- Middle of a toy carrier's hull. Six figures, 50 mm tall with 3 mm foot holes, stand on it.
- Datum: X from the tail, Y from the centre line, Z from the road.
- Chassis below, held by 2.6 x 8 thread-forming screws. Heads seat at Z 22.5 at (13, 0) and (101.5, 0), and at Z 30 at (177, ±48.5), each under 1.5 mm of chassis. Four clips on the chassis' sills, 9.5 mm wide with 0.8 mm barbs, also hook over this piece at Z 30, at X 74.5 and 102.5, Y ±57.
- Roof rim lands at Z 53, from X 7 to 166. Its two corner posts reach down into the rear pins' pockets, to Z 33.7, and keep the pins in.
- Side wall pins: 3.6 mm, Y ±61.2, Z 20, ends at X 66 and 111. The chassis holds their lower half. Each wall has a 7.6 mm hinge barrel and folds down 105 degrees, until the barrel's lower lug (at X 92, 2.3 mm thick, reaching 5 mm from the pins' axis) meets a stop on this piece.
- Rear wall pins: 4 mm, X 4.3, Z 31.5, Y ±54 to 58, dropped in from above. This wall opens 120 degrees, until its two heels meet the back of the rim at X 1.8.
- Gun pegs: 10 mm, at (166, ±50), seated at Z 58.5.
- Tooth strip: 3 mm pegs at (199, ±16.8), seated at Z 38.
- Wheels: 41 mm, at X 33 and 143.
- 50 N down through the roof.
- Moulds open straight; 100,000 a year.

Nearly everything locates on this piece, so it is one ABS injection moulding, with a 2 mm skirt and mostly 1.5 mm elsewhere. The sides lean in 2 degrees so that it draws straight.

The screws on the centre line end at Z 30.5. Their pilot holes stop at 31.1 and the deck lies at 32.5, so no screw breaks through under the crew. Each 5.5 mm boss has a 2.05 mm pilot and takes 6.5 mm of screw.

The side walls' pins get only the upper half of their seats here; a closed hole would need a slide. The rear pins drop into pockets in two corner blocks, open at the top and closed aft, below and outside.

Lips 3 mm high and 1.2 mm thick locate the roof and give its cement a lap. The gun pedestals rise 5.5 mm above the bonnet and run on below it, which makes a 9 mm long socket. Six pegs, 2.5 mm high, hold the figures.

The part in build123d (millimetres):

```python
"""Body."""

import functools
import math
from build123d import *

def tan(degrees):
    return math.tan(math.radians(degrees))


WALL = 1.5
SKIRT = 2.0  # outer wall of the body
RIB = 1.0
DRAFT = 1.0
LEAN = 2.0  # of the hull's sides
EDGE = 0.6  # radius of the edges underneath
CORNER = 1.2
PLAY = 0.3  # on the diameter of every pin and axle
RELIEF = 1.0  # height of raised trim
ACROSS = 80  # reaches past either side
FLOOR = 16.5
BOW_CREASE, BOW_SLOPE, BOW_BLEND = 163.5, 21, 6
STERN_CREASE, STERN_SLOPE, STERN_BLEND = 45, 10.5, 50
SPINE = 43.5  # half the floor between the wheel wells
ARCH_TOP = 44.5
ARCHES = [(8.4, 15, 62, 30), (118, 6, 172.5, 21)]  # rear edge and its lean, front edge and its lean
TAIL_NOTCH_X = 9.5
SILL_NOTCH = 56
CLIP_W = 9.5
CLIP_IN = 6
CLIP_Z = 30
CLIP_BARB = 0.8
SCREW_D = 2.6
SCREW_L = 8
BOSS_D = 5.5
PILOT_D = 2.05
SCREWS = [(101.5, 0, 22.5), (177, 48.5, 30), (177, -48.5, 30), (13, 0, 22.5)]  # x, y, height of the head's seat
HALF = 64.5
BODY_TAIL, TAIL_HALF = 6, 61.3
RIM_X, RIM_T, RIM_Y = 1.8, 2.2, 58.6  # the rim runs on round the chassis' tail: its back, its thickness, the inside of its corners
RIM_TOP = 27.5
WING_X, CHEEK_X, LIP_X, MOUTH_Y = 196, 210.6, 207.8, 30
BODY_PLAN = [(BODY_TAIL, TAIL_HALF), (62, HALF), (140, HALF), (WING_X, 58.2), (WING_X, 42.8), (CHEEK_X, 39.4), (CHEEK_X, MOUTH_Y), (LIP_X, MOUTH_Y)]
BUMPER_PLAN, BUMPER_T = [(190, 38), (209, 38), (202.4, 42.7), (196.8, 57), (194, 58.7), (190, 57)], 3.4
PAD_PLAN, PAD_TOP = [(175.3, 55), (192.5, 55), (192.5, 60.5), (175.3, 62.4)], 42
BROW_Y, BROW_T, BROW_R = 66.3, 2.2, 4  # ledges over the wheels
BELT, GLACIS_X, GLACIS_SLOPE = 53, 176, 15
DECK, BAY_Y, BAY_X, DASH_X, DASH_Y = 32.5, 39, 136, 152, 31
STEP_Y, STEP_EDGE, STEP_UNDER = 57.9, 58.7, 23.3  # the riser and toe under each doorway
SHELF, MOUTH_X = 38, 195  # the ledge on which the teeth lie
LIP_H, LIP_T, LIP_GAP, LIP_LEAD = 3, 1.2, 0.1, 0.3  # locates the roof and laps its cement
FOOT_PEG_D, FOOT_PEG_H = 3, 2.5  # for the figures' feet
SEAT_X, SEAT_Y, SEAT_R, SEAT_H = 128, 19, 13, 11
FOOT_PEGS = [(x, y) for x in (30, 60, SEAT_X + 3) for y in (-SEAT_Y, SEAT_Y)]
GRILLE_X, GRILLE_L, GRILLE_W, GRILLE_BARS, GRILLE_PITCH = 185, 12, 2.6, 9, 5.5
LAMP_X, LAMP_Y, LAMP_D = 189, 47, 9
JAW_PEG_X, JAW_PEG_Y, JAW_PEG_D, JAW_PEG_L = 199, 16.8, 3, 3.5
DOOR_FROM = 68.5
DOOR_TO = 108.5
HINGE_Y, HINGE_Z, BARREL_R = 61.2, 20, 3.8
PIN_D, PIN_L = 3.6, 3
LUG_X = 92
LUG_W = 2.3
LUG_R = 5.0
STOP_L, STOP_GAP, STOP_RIB_RUN = 8, 0.2, 9  # the block that stops the lower lug, its gap to the barrel, and its two ribs
DOOR_OPEN = 105
DOOR_MID = (DOOR_FROM + DOOR_TO) / 2
PLATE = 1.8
WING_FROM = 38
WING_TO = 118
GRIP_LIP = 2.5
CLIP_X = (DOOR_FROM + CLIP_IN, DOOR_TO - CLIP_IN)
GATE_X, GATE_Z, GATE_HALF, GATE_GAP = PLATE + GRIP_LIP, 31.5, 54.2, 0.3  # on its tail the toy stands on the lip of the rear wall's finger tab and the two corner blocks
GATE_PIN_D = 4
EYE_FOOT, EYE_TOP, EYE_LEAD, GUTTER_GAP = 29, 38, 0.5, 0.5  # corner blocks that carry the pins; room under the barrel between them
GATE_OPENING = 46
ROOF_HALF = 61.1
ROOF_TAIL = BODY_TAIL + (BELT - FLOOR) * tan(LEAN)
CAB_X = 166
ROOF_PLAN = [(ROOF_TAIL, 58.8), (46, ROOF_HALF), (122, ROOF_HALF), (140, 42), (CAB_X, 33)]  # its rim lies wholly on the body's flat top
GUN_X, GUN_Y, PEDESTAL_D, PEDESTAL_H, SOCKET_L = 166, 50, 13.2, 5.5, 9
GUN_PEG_D = 10


def both(half):
    """A whole outline from its left half."""
    return [*half, *((x, -y) for x, y in reversed(half))]


def box(x0, x1, y0, y1):
    return [(x0, y0), (x1, y0), (x1, y1), (x0, y1)]


def spaced(count, pitch):
    """Even steps about zero."""
    return [(k - (count - 1) / 2) * pitch for k in range(count)]


def flipped(points, side):
    return [(x, side * y) for x, y in points]


def figure(plane, points, inset=0, radius=0):
    """A sketch of one outline, moved in by inset, with round corners."""
    with BuildSketch(plane) as sketch:
        Polygon(*points, align=None)
        if inset:
            offset(amount=-inset, kind=Kind.INTERSECTION)
        if radius:
            fillet(sketch.vertices(), radius)
    return sketch.sketch


def tapered(points, z0, z1, lean, inset=0, at=None, radius=0):
    """The two ends of a wall that leans in as it rises. The outline holds at the height at, or else at z0."""
    at = z0 if at is None else at
    return [figure(Plane.XY.offset(z), points, inset + (z - at) * tan(lean), radius) for z in (z0, z1)]


def post(x, y, z0, z1, d, draft=DRAFT, mode=Mode.ADD):
    """A round post or hole, d across at z0, that narrows toward z1."""
    ends = {z0: d / 2, z1: d / 2 - abs(z1 - z0) * tan(draft)}
    low, high = sorted(ends)
    with Locations((x, y, low)):
        if draft:
            Cone(ends[low], ends[high], high - low, align=(Align.CENTER, Align.CENTER, Align.MIN), mode=mode)
        else:
            Cylinder(d / 2, high - low, align=(Align.CENTER, Align.CENTER, Align.MIN), mode=mode)


def across(side_view, half, lean, at):
    """A bar of that side view. Its ends stand half to each side at the height at, and lean in as they rise."""
    end = [(half - (z - at) * tan(lean), z) for z in (0, BELT)]
    with BuildPart() as bar:
        extrude(side_view, amount=ACROSS, both=True)
        extrude(figure(Plane.YZ, [*end, *((-y, z) for y, z in reversed(end))]), amount=ACROSS, both=True, mode=Mode.INTERSECT)
    return bar.part


def turned(u, v, degrees):
    return tuple(Vector(u, v).rotate(Axis.Z, degrees))[:2]


def tail_x(z):
    return BODY_TAIL + (z - FLOOR) * tan(LEAN)


def floor_z(x):
    return FLOOR + max(0, x - BOW_CREASE) * tan(BOW_SLOPE) + max(0, STERN_CREASE - x) * tan(STERN_SLOPE)


def hood_z(x):
    return BELT - max(0, x - GLACIS_X) * tan(GLACIS_SLOPE)


def glacis(x, y):
    """A place on the bonnet's slope."""
    return Pos(x, y, hood_z(x)) * Rot(0, GLACIS_SLOPE, 0)


def under_floor(rise=0):
    """Side view of all that lies below the floor, raised by rise."""
    with BuildSketch(Plane.XZ) as sketch:
        Polygon((-50, -30), (260, -30), *((x, floor_z(x)) for x in (260, BOW_CREASE, STERN_CREASE, -50)), align=None)
        if rise:
            offset(amount=rise, kind=Kind.INTERSECTION)
        for x, blend in ((BOW_CREASE, BOW_BLEND), (STERN_CREASE, STERN_BLEND)):
            fillet(sketch.vertices().sort_by_distance((x, FLOOR, 0))[0], blend - rise)
    return sketch.sketch


@functools.cache
def wheel_wells(grow=0):
    """The room for the four wheels, grown all round."""
    with BuildPart() as wells:
        for rear, rear_lean, front, front_lean in ARCHES:
            rear_edge = [(rear + (z - floor_z(rear)) * tan(rear_lean), z) for z in (ARCH_TOP, 0)]
            front_edge = [(front - (z - floor_z(front)) * tan(front_lean), z) for z in (0, ARCH_TOP)]
            extrude(figure(Plane.XZ, rear_edge + front_edge, -grow, 2 + grow), amount=2 * ACROSS, both=True)
        spine = [(SPINE - grow + (z - FLOOR) * tan(DRAFT), z) for z in (-10, BELT)]
        extrude(figure(Plane.YZ, [*spine, *((-y, z) for y, z in reversed(spine))]), amount=250, both=True, mode=Mode.SUBTRACT)
    return wells.part


def floor_edges(part):
    """The edges round a solid's underside."""
    faces = [f for f in part.faces() if f.normal_at().Z < -0.9 and abs(f.center().Z - floor_z(f.center().X)) < 0.5]
    edges = [e for f in faces for e in f.edges()]
    return [e for e in edges if edges.count(e) == 1]


def open_seat(plane, centre, d, way, length=10):
    """A half-round seat for a pin, open up (way 1) or down (way -1), with flanks that lead the pin in."""
    u, v = centre
    r, flare = d / 2, length * tan(3)
    with BuildSketch(plane) as sketch:
        with BuildLine():
            ThreePointArc((u - r, v), (u, v - way * r), (u + r, v))
            Polyline((u + r, v), (u + r + flare, v + way * length), (u - r - flare, v + way * length), (u - r, v))
        make_face()
    return sketch.sketch


@functools.cache
def body_form(depth):
    """The body as a solid: its outside at depth 0, the room under it at depth 1."""
    top = [(-10, 0), (230, 0), (230, hood_z(230)), (GLACIS_X, BELT), (-10, BELT)]
    wall, skirt = WALL * depth, SKIRT * depth
    with BuildPart() as form:
        loft(tapered(both(BODY_PLAN), FLOOR - 2, BELT + 2, LEAN, skirt, at=FLOOR), ruled=True)
        extrude(figure(Plane.XZ, top, wall), amount=ACROSS, both=True, mode=Mode.INTERSECT)
        # The mouth between the cheeks; the bay and its two doorways
        loft(tapered(box(MOUTH_X, 230, -MOUTH_Y, MOUTH_Y), SHELF - wall, BELT + 2, -LEAN, -skirt, at=FLOOR), ruled=True, mode=Mode.SUBTRACT)
        if not depth:
            fillet([e for e in form.edges() if e.center().Z > hood_z(e.center().X) - 0.01 and min(abs(e.center().X - x) for x in (GLACIS_X, ROOF_TAIL)) > 0.01
                    or abs(e.tangent_at().Z) > 0.9 and abs(e.center().Y) > MOUTH_Y + 3 and e.center().X > ROOF_TAIL], CORNER)
        bay = [(-10, BAY_Y), (DOOR_FROM, BAY_Y), (DOOR_FROM, ACROSS), (DOOR_TO, ACROSS), (DOOR_TO, BAY_Y), (BAY_X, BAY_Y), (DASH_X, DASH_Y)]
        loft(tapered(both(bay), DECK - wall, BELT + 5, -DRAFT, -wall, at=STEP_UNDER + WALL), ruled=True, mode=Mode.SUBTRACT)
        for side in (1, -1):
            step = flipped(box(DOOR_FROM, DOOR_TO, STEP_Y, ACROSS), side)
            loft(tapered(step, STEP_UNDER + WALL - wall, BELT + 5, -DRAFT, -wall, at=STEP_UNDER + WALL), ruled=True, mode=Mode.SUBTRACT)
    return form.part


def doorway(side):
    """The gap in the skirt and step in which a side wall's barrel turns."""
    return tapered(flipped(box(DOOR_FROM, DOOR_TO, STEP_EDGE, 2 * ACROSS), side), FLOOR - 3, STEP_UNDER + WALL, DRAFT, at=STEP_UNDER + WALL)


def clip_slot(x, side):
    """The gap in deck and riser on whose floor a sill clip hooks."""
    half = CLIP_W / 2 + 0.2
    return tapered(flipped(box(x - half, x + half, SILL_NOTCH - WALL - CLIP_BARB - 0.4, STEP_EDGE), side), CLIP_Z, DECK + 1, -3)


def lug_stop(side):
    """A block under a doorway's toe, whose face meets the whole flank of the lower lug. Two ribs carry its load up to the deck."""
    def flank(along):
        inward, up = turned(along, LUG_W / 2, DOOR_OPEN - 90)
        return side * (HINGE_Y - inward), HINGE_Z + up

    nose, heel = flank(math.sqrt((BARREL_R + STOP_GAP) ** 2 - (LUG_W / 2) ** 2)), flank(LUG_R + 0.2)
    with BuildPart() as stop:
        extrude(figure(Plane.YZ.offset(LUG_X), [nose, (side * STEP_EDGE, STEP_UNDER), (side * STEP_Y, STEP_UNDER + 1), (heel[0], STEP_UNDER + 1), heel]), amount=STOP_L / 2, both=True)
        for x in spaced(2, STOP_L - WALL):
            ends = ((STEP_UNDER, RIB, WALL + 0.5), (DECK - WALL / 2, RIB + 0.2, STOP_RIB_RUN))
            loft([figure(Plane.XY.offset(z), flipped(box(LUG_X + x - t / 2, LUG_X + x + t / 2, STEP_Y - run, STEP_Y - WALL / 2), side)) for z, t, run in ends], ruled=True)
    return stop.part


def tail_room(grow=0):
    """The room for the chassis' tail, inside the rim and under the gutter."""
    under, inside = DECK - WALL, RIM_X + RIM_T
    outline = [(inside - 0.1, FLOOR), (inside, RIM_TOP - 0.7), (tail_x(RIM_TOP) + 1, RIM_TOP), (tail_x(under) + SKIRT, under), (TAIL_NOTCH_X + 3, under), (TAIL_NOTCH_X + 3, FLOOR)]
    return across(figure(Plane.XZ, outline, -grow), RIM_Y + grow, DRAFT, RIM_TOP)


def tail_rim():
    """The rim round the chassis' tail. Above it the rear wall's barrel lies in a gutter, and each pin in the pocket of a corner block"""
    front, seat = BODY_TAIL + SKIRT, (GATE_PIN_D + PLAY) / 2
    gutter, back = GATE_Z - GATE_PIN_D / 2 - GUTTER_GAP, GATE_X - seat
    block = [(RIM_X, floor_z(RIM_X)), (front, floor_z(front)), (front, EYE_TOP), ((EYE_TOP - EYE_FOOT) * tan(DRAFT), EYE_TOP), (0, EYE_FOOT), (RIM_X, RIM_TOP)]
    with BuildSketch(Plane.XZ) as pocket:
        with BuildLine():
            Polyline((GATE_X, GATE_Z - seat), (front + 1, GATE_Z - seat), (front + 1, EYE_TOP), (back - EYE_LEAD, EYE_TOP), (back - 0.1, EYE_TOP - 1), (back, GATE_Z))
            RadiusArc((back, GATE_Z), (GATE_X, GATE_Z - seat), -seat)
        make_face()
    with BuildPart() as rim:
        add(across(figure(Plane.XZ, block), TAIL_HALF - 0.1, LEAN, FLOOR))
        fillet([e for e in rim.edges() if e.center().X < BODY_TAIL and (abs(e.center().Y) > RIM_Y or e.center().Z < RIM_TOP - 1)], EDGE)
        between_blocks = [(-1, RIM_TOP), (RIM_X, RIM_TOP), (GATE_X, gutter), (front + 1, gutter), (front + 1, BELT), (-1, BELT)]
        add(across(figure(Plane.XZ, between_blocks), GATE_HALF + GATE_GAP, -DRAFT, GATE_Z), mode=Mode.SUBTRACT)
        add(across(pocket.sketch, RIM_Y, -DRAFT, GATE_Z), mode=Mode.SUBTRACT)
    return rim.part


def brows():
    """From where to where the ledge over each wheel runs."""
    return [(rear + (ARCH_TOP - floor_z(rear)) * tan(rear_lean), front - (ARCH_TOP - floor_z(front)) * tan(front_lean)) for rear, rear_lean, front, front_lean in ARCHES]


def seat_back():
    with BuildPart() as back:
        revolve(figure(Plane.XZ, [(SEAT_R - 0.7, 0), (SEAT_R + 0.7, 0), (SEAT_R + 0.5, SEAT_H), (SEAT_R - 0.5, SEAT_H)]), Axis.Z)
        loft(tapered(box(-2 * SEAT_R, -SEAT_R / 2, -2 * SEAT_R, 2 * SEAT_R), 0, SEAT_H, 8), ruled=True, mode=Mode.INTERSECT)
    return back.part


with BuildPart() as body:
    add(body_form(0))
    # Armour pads and bumpers on the nose
    for side in (1, -1):
        loft(tapered(flipped(PAD_PLAN, side), FLOOR, PAD_TOP, LEAN, radius=1), ruled=True)
    with BuildPart():
        for side in (1, -1):
            loft(tapered(flipped(BUMPER_PLAN, side), FLOOR, BELT, LEAN), ruled=True)
        extrude(under_floor(BUMPER_T), amount=ACROSS, both=True, mode=Mode.INTERSECT)
    extrude(under_floor(), amount=ACROSS, both=True, mode=Mode.SUBTRACT)
    add(wheel_wells(), mode=Mode.SUBTRACT)
    for side in (1, -1):
        loft(doorway(side), ruled=True, mode=Mode.SUBTRACT)
    fillet([e for e in floor_edges(body.part) if e.center().X > TAIL_NOTCH_X], EDGE)
    # A ledge over each wheel
    for x0, x1 in brows():
        for side in (1, -1):
            loft(tapered(flipped(box(x0, x1, BROW_Y - 3 * BROW_R, BROW_Y), side), ARCH_TOP, ARCH_TOP + BROW_T, LEAN, radius=BROW_R), ruled=True)
    add(body_form(1), mode=Mode.SUBTRACT)
    add(tail_rim())
    add(tail_room(), mode=Mode.SUBTRACT)
    for side in (1, -1):
        # Upper halves of the seats for a side wall's pins
        for x in (DOOR_FROM - WALL, DOOR_TO):
            extrude(figure(Plane.XY.offset(HINGE_Z), flipped(box(x + 0.1, x + WALL - 0.1, STEP_Y - 0.5, HALF - 1), side)), amount=STEP_UNDER - HINGE_Z + 0.5)
        seat = open_seat(Plane.YZ.offset(DOOR_MID), (side * HINGE_Y, HINGE_Z), PIN_D + PLAY, -1, 5)
        extrude(seat, amount=(DOOR_TO - DOOR_FROM) / 2 + PIN_L, both=True, mode=Mode.SUBTRACT)
        # Its open stop, and the ledges for the chassis' clips
        add(lug_stop(side))
        for x in CLIP_X:
            loft(clip_slot(x, side), ruled=True, mode=Mode.SUBTRACT)
        # Gun pedestal, headlamp, socket for the teeth and a seat back in the cab
        post(GUN_X, side * GUN_Y, BELT - 0.5, BELT + PEDESTAL_H, PEDESTAL_D, 2)
        post(GUN_X, side * GUN_Y, BELT - 1, BELT + PEDESTAL_H - SOCKET_L, PEDESTAL_D - 0.6, 2)
        post(GUN_X, side * GUN_Y, BELT - SOCKET_L, BELT + SOCKET_L, GUN_PEG_D, 0, Mode.SUBTRACT)
        post(GUN_X, side * GUN_Y, BELT + PEDESTAL_H, BELT + PEDESTAL_H - 0.4, GUN_PEG_D + 0.8, 46, Mode.SUBTRACT)
        with Locations(glacis(LAMP_X, side * LAMP_Y)):
            Cone(LAMP_D / 2 + 0.6, LAMP_D / 2 - 1, 2 * RELIEF + 1)
        post(JAW_PEG_X, side * JAW_PEG_Y, SHELF - 1, SHELF - JAW_PEG_L, JAW_PEG_D + 2.6)
        post(JAW_PEG_X, side * JAW_PEG_Y, SHELF - JAW_PEG_L - 1, SHELF + 1, JAW_PEG_D + PLAY, 0, Mode.SUBTRACT)
        with Locations((SEAT_X, side * SEAT_Y, DECK)):
            add(seat_back())
    # Screw bosses; the front two are cored from above as sockets for the figures' weapons
    for x, y, seat in SCREWS:
        top = hood_z(x) - 1 if y else DECK - 1
        post(x, y, seat + WALL, top, BOSS_D, -DRAFT)
        post(x, y, seat, seat + SCREW_L + 0.6, PILOT_D, 0, Mode.SUBTRACT)
        post(x, y, seat + WALL, seat + WALL + 0.4, SCREW_D + 0.2, 45, Mode.SUBTRACT)
        if y:
            post(x, y, BELT + 1, seat + SCREW_L + 0.6 + WALL, FOOT_PEG_D + 0.3, DRAFT, Mode.SUBTRACT)
    # Foot pegs, the bonnet's grille, and lips that locate the roof
    for x, y in FOOT_PEGS:
        post(x, y, DECK, DECK + FOOT_PEG_H, FOOT_PEG_D)
    for y in spaced(GRILLE_BARS, GRILLE_PITCH):
        extrude(figure(Plane(glacis(GRILLE_X, y)).offset(-0.3), box(-GRILLE_L / 2, GRILLE_L / 2, -GRILLE_W / 2, GRILLE_W / 2)), amount=RELIEF + 0.3, taper=20)
    with BuildPart():
        inset = WALL + LIP_GAP
        loft([*tapered(both(ROOF_PLAN), BELT, BELT + LIP_H - 2 * LIP_LEAD, LEAN, inset), figure(Plane.XY.offset(BELT + LIP_H), both(ROOF_PLAN), inset + LIP_LEAD)], ruled=True)
        loft(tapered(both(ROOF_PLAN), BELT, BELT + LIP_H, -DRAFT, inset + LIP_T), ruled=True, mode=Mode.SUBTRACT)
        for gap in (box(WING_FROM - 6, WING_TO + 6, -ACROSS, ACROSS), box(0, WING_FROM, -GATE_OPENING - 3, GATE_OPENING + 3)):
            extrude(figure(Plane.XY.offset(BELT), gap), amount=LIP_H, mode=Mode.SUBTRACT)

result = body.part
```
